In our water-driven lift kit, a plastic syringe lies on a 2.5 wooden base plate and tries to rise when a child pushes. This part holds it down.

The barrel is 16.5 in diameter and lies 2 degrees nose down. Where your part's rear face crosses it, the top of the barrel is 16.9 above the plate, and the part should touch it there. The upward pull reaches 31 N. The plate sits flat on a desk, so nothing may project below it. Two mortises go right through it for your part, 23.45 apart between centres and 10.75 behind its front edge. Each is 5.75 wide and 2.25 from front to back.

Children fit the part by hand, without glue or screws, and a teacher has to push it out from below when the water needs refilling. One per kit, 20,000 a year.

A hoop over the barrel with a foot on each side splits the pull evenly and goes on from above, which a closed ring couldn't do. One laser-cut outline in 2.5 plywood gives the whole part.

The opening is 16.9 wide, 0.2 clear on each side of the barrel, and its crown touches the barrel at 16.9 above the plate. With 24 of height there is 7.1 of wood over the crown. Taken as a beam between the feet, it sees 31 x 23.5 / 4 = 182 N·mm, or about 9 MPa.

The legs are 6.55 wide. Under each is a tab 6 wide and 2.5 deep, as deep as the plate, so it ends flush and can be pushed out from below. The tabs' corners have a 0.4 lead-in for pressing in. They are 0.25 larger than their mortises both ways and hold by friction alone, so the grip has to be pull-tested.

The model, in FreeCAD:

```python
"""Arch, drawn lying flat: y runs up from the plate's upper face, and z to the front.

ARCH_Y and syringe_z count otherwise: y runs along the plate, from its middle to the rear, and heights start at the desk.
"""

import math
import FreeCAD as App
import Part
from FreeCAD import Vector

PLY = 2.5
TAB_LEAD = 0.4  # lead-in on the corners of tabs
BASE_L = 145
ARCH_Y, ARCH_R, ARCH_H = -61.75, 15, 24
ARCH_PLAY = 0.4  # beside the barrel
ARCH_FOOT = 6  # tab under each leg
BARREL_D = 16.5
SYRINGE_LEAN = 2  # the flange's wing reaches through the base to the table, so the barrel lies nose down
LEAN_COS, LEAN_TAN = (f(math.radians(SYRINGE_LEAN)) for f in (math.cos, math.tan))


def syringe_z(y):
    """Height of the drive syringe's axis: the barrel rests on the front edge of the base."""
    return PLY + BARREL_D / 2 / LEAN_COS + (y + BASE_L / 2) * LEAN_TAN


ARCH_GAP = BARREL_D + ARCH_PLAY
ARCH_CROWN = syringe_z(ARCH_Y + PLY / 2) + BARREL_D / 2 / LEAN_COS - PLY  # bears on the barrel
ARCH_FOOT_PITCH = ARCH_R + ARCH_GAP / 2


def point(x, y):
    """A point of the outline, on the arch's rear face."""
    return Vector(x, y, -PLY / 2)


def tab(x, length):
    """Points, from left to right, of a tab one sheet deep that hangs below the x axis, with a lead-in on both corners."""
    left, right = x - length / 2, x + length / 2
    return [
        point(left, 0),
        point(left, TAB_LEAD - PLY),
        point(left + TAB_LEAD, -PLY),
        point(right - TAB_LEAD, -PLY),
        point(right, TAB_LEAD - PLY),
        point(right, 0),
    ]


shoulder = ARCH_H - ARCH_R  # where the outer arc starts
spring = ARCH_CROWN - ARCH_GAP / 2  # where the inner arc starts

right_leg = Part.makePolygon(
    [point(ARCH_GAP / 2, spring), point(ARCH_GAP / 2, 0)]
    + tab(ARCH_FOOT_PITCH / 2, ARCH_FOOT)
    + [point(ARCH_R, 0), point(ARCH_R, shoulder)]
)
outer_arc = Part.Arc(point(ARCH_R, shoulder), point(0, ARCH_H), point(-ARCH_R, shoulder)).toShape()
left_leg = Part.makePolygon(
    [point(-ARCH_R, shoulder), point(-ARCH_R, 0)]
    + tab(-ARCH_FOOT_PITCH / 2, ARCH_FOOT)
    + [point(-ARCH_GAP / 2, 0), point(-ARCH_GAP / 2, spring)]
)
inner_arc = Part.Arc(point(-ARCH_GAP / 2, spring), point(0, ARCH_CROWN), point(ARCH_GAP / 2, spring)).toShape()

outline = Part.Wire(right_leg.Edges + [outer_arc] + left_leg.Edges + [inner_arc])
arch = Part.Face(outline).extrude(Vector(0, 0, PLY))

result = arch
Part.show(result)
```
